A pipe stand's feet rock to lie flat on rough floors. Each foot is a 124 mm square pad that hangs from an M16 bolt by two upright lugs, and I'd like you to design the lug.

With the bolt's axis as datum, the pad's top is 44.75 mm below it. The bolt crosses a fork whose inner faces are 63.5 mm apart. The lugs stand inside the fork, each with its mid-plane 28 mm from the fork's centre, and must turn freely. Toward the post a tube ends 52 mm from the bolt; on the other side a tie bar's inner face is at 54 mm. The foot rocks 11° either way between them.

The worst foot carries 5.8 kN, shared by its two lugs. Plan for 4,800 a year.

Each lug passes 2.9 kN from bolt to pad. In 6 mm S235 plate the bolt bears with 2.9 kN / (16 × 6) = 30 MPa, so mild steel does, cut by laser with its 16.5 mm hole and welded to the pad.

The thickness also suits the fork: 28 mm from the centre, the lug's outer face runs 0.75 mm from the fork's. That is free enough to rock, yet keeps the foot from wandering along the bolt.

The head is a 32 mm radius about the bolt, so it needs the same room at any angle and leaves about 24 mm of metal round the hole. From there the sides run straight down to an 84 mm base, which gives a longer weld than the head's width would. At 11° the base's corner swings out to 50 mm from the bolt, 2 mm short of the tube and 4 mm short of the tie bar.

The part in CadQuery (millimetres):

```python
"""Foot lug."""

import math
import cadquery as cq

PLATE = 6
FOOT_TUBE = 63.5
FOOT_UNDER = 19
FOOT_Z = FOOT_UNDER + FOOT_TUBE / 2
FOOT_HOLE = 16.5
LUG_R = 32
LUG_BASE = 84


def peak(x, y, radius):
    """Where the line from (x, y), on the right, touches the top of a circle about the origin."""
    angle = math.atan2(y, x) + math.acos(radius / math.hypot(x, y))
    return radius * math.cos(angle), radius * math.sin(angle)


sole = PLATE - FOOT_Z
x, y = peak(LUG_BASE / 2, sole, LUG_R)
result = (
    cq.Workplane("XY")
    .moveTo(-x, y)
    .lineTo(-LUG_BASE / 2, sole)
    .lineTo(LUG_BASE / 2, sole)
    .lineTo(x, y)
    .threePointArc((0, LUG_R), (-x, y))
    .close()
    .moveTo(0, 0)
    .circle(FOOT_HOLE / 2)
    .extrude(PLATE / 2, both=True)
)
```
